A duct piece for a server processor cooler, 30,000 a year. Datum: centre of the processor's lid; y with the airflow, z up.

- It leads air from a fan through a fin stack to the rear, carries the 74 g fan, and is the grip for lifting the cooler, about 0.3 kg without its backplate.
- Fan: 60 × 60 × 25 mm, rear face at y = −15, axis at z = 36, holes on a 50 mm square. Its M3 screws reach 3 mm behind that face.
- Fins: 66.4 mm wide, top at z = 63.5. Their front is at y = −13, but stands back to −11.2 beyond x = ±20.8, behind the fan's screws; their rear is at y = 24 at the sides and 33.5 in the middle. Tube ends reach z = 64.5.
- Base: sides at x = ±33.4, M2 threads at y = −10.5 and 13.5, z = 7.5.
- Mounting brackets pass under the duct's front edge near x = ±29, top at z = 5.
- Case cover at z = 68.
- Mounting screws at (±37.5, ±37.5) with 7.8 mm heads need a driver straight from above.

The loads are small and the shape is a box open below and behind, so folded sheet does it: 1 mm 5052 aluminium, which bends to a radius of one thickness. A progressive die pays at this volume.

It is 69 mm wide outside, so the inside clears the base by 0.1 mm and the fins by 0.3 mm a side. The top lies at z = 66, level with the fan, with 0.5 mm over the tube ends. The roof's rear edge bows 9.5 mm back to cover the fins, between the mounting screws.

The sides fold in front into flanges that back the fan's corners, outside a 60 mm air opening. Sheet of 1 mm would hold two M3 threads, so collars are drawn inward to make 2.1 mm, about four threads. A 0.5 mm seam separates the flanges from the roof and runs into round-ended corner reliefs.

The side holes leave only 0.9 mm of sheet below them, enough for lifting by hand.

The part in FreeCAD (millimetres):

```python
"""Shroud. About the processor's centre, with the outside of its top at z = 0.

TOP_Z, FAN_Z, SHROUD_Z and SIDE_SCREW_Z are heights from a level 10.5 below the top of the processor's lid.
"""

import FreeCAD as App
import Part
from FreeCAD import Vector

TOP_Z = 76.5
FAN_Z = 46.5
SHEET, SHEET_R = 1, 1
SHROUD_W, SHROUD_FRONT, SHROUD_REAR, SHROUD_Z = 69, -15, 25, 16
BOW_W, BOW_APEX, BOW_R = 61, 16, 50  # the top's rear edge: two slopes, rounded where they meet
FLANGE_SEAM = 0.5  # between the top and the front flanges
RELIEF = 0.8  # the seam runs on round the corner as a bend relief
FLANGE_X, AIR_D = 19, 60  # the flanges' inner edges
COLLAR_H = 1.1  # drawn inward and tapped for the fan screws
SIDE_SCREW_Y, SIDE_SCREW_Z, SIDE_HOLE = (-10.5, 13.5), 18, 2.2
FAN_PITCH = 50
FAN_THREAD = 3

half, height, corner, axis_z = SHROUD_W / 2, TOP_Z - SHROUD_Z, SHEET + SHEET_R, FAN_Z - TOP_Z
depth = SHROUD_REAR - SHROUD_FRONT
flange_end = half - corner - RELIEF

X, Y, Z = Vector(1, 0, 0), Vector(0, 1, 0), Vector(0, 0, 1)


def block(width, top, radius):
    """A block on the shroud's lower edge, with its upper side edges rounded."""
    box = Part.makeBox(width, depth, top, Vector(-width / 2, SHROUD_FRONT, -height))
    edges = [
        e
        for e in box.Edges
        if e.CenterOfMass.z > top - height - 0.01 and abs(e.CenterOfMass.x) > 0.01
    ]
    return box.makeFillet(radius, edges)


# top and sides
shroud = block(SHROUD_W, height, corner).cut(block(SHROUD_W - 2 * SHEET, height - SHEET, SHEET_R))

# the bow
outline = Part.makePolygon(
    [
        Vector(BOW_W / 2, SHROUD_REAR, -SHEET),
        Vector(0, SHROUD_REAR + BOW_APEX, -SHEET),
        Vector(-BOW_W / 2, SHROUD_REAR, -SHEET),
        Vector(BOW_W / 2, SHROUD_REAR, -SHEET),
    ]
)
bow = Part.Face(outline).extrude(Z * SHEET)
apex = max(bow.Edges, key=lambda e: e.CenterOfMass.y)
shroud = shroud.fuse(bow.makeFillet(BOW_R, [apex]))

# the sides end where their flanges begin
shroud = shroud.cut(
    Part.makeBox(SHROUD_W, corner, height - corner, Vector(-half, SHROUD_FRONT, -height))
)

# the bends to the front flanges
start = Vector(flange_end, SHROUD_FRONT, -height)
centre = Vector(half - corner, SHROUD_FRONT + corner, -height)
profile = Part.Wire(
    [
        Part.makeLine(start, centre - Y * corner),
        Part.makeCircle(corner, centre, Z, 270, 360),
        Part.makeLine(centre + X * corner, centre + X * SHEET_R),
        Part.makeCircle(SHEET_R, centre, Z, 270, 360),
        Part.makeLine(centre - Y * SHEET_R, start + Y * SHEET),
        Part.makeLine(start + Y * SHEET, start),
    ]
)
bend = Part.Face(profile).extrude(Z * (height - corner - RELIEF))

# the front flanges
fan = Vector(0, SHROUD_FRONT, axis_z)
flange = Part.makeBox(
    flange_end - FLANGE_X,
    SHEET,
    height - SHEET - FLANGE_SEAM,
    Vector(FLANGE_X, SHROUD_FRONT, -height),
)
flange = flange.cut(Part.makeCylinder(AIR_D / 2, SHEET, fan, Y)).fuse(bend)
shroud = shroud.fuse(flange).fuse(flange.mirror(Vector(0, 0, 0), X))

# the reliefs' round ends
shroud = shroud.cut(
    Part.makeCylinder(
        RELIEF / 2,
        2 * SHROUD_W,
        Vector(-SHROUD_W, SHROUD_FRONT + corner, -corner - RELIEF / 2),
        X,
    )
)

# the collars for the fan screws
screws = [
    fan + Vector(x, 0, z)
    for x in (-FAN_PITCH / 2, FAN_PITCH / 2)
    for z in (-FAN_PITCH / 2, FAN_PITCH / 2)
]
for screw in screws:
    shroud = shroud.fuse(Part.makeCylinder((FAN_THREAD + SHEET) / 2, SHEET + COLLAR_H, screw, Y))
    shroud = shroud.cut(Part.makeCylinder(FAN_THREAD / 2, SHEET + COLLAR_H, screw, Y))

# the side screws' holes
for y in SIDE_SCREW_Y:
    shroud = shroud.cut(
        Part.makeCylinder(
            SIDE_HOLE / 2, 2 * SHROUD_W, Vector(-SHROUD_W, y, SIDE_SCREW_Z - TOP_Z), X
        )
    )

result = shroud.removeSplitter()
Part.show(result)
```
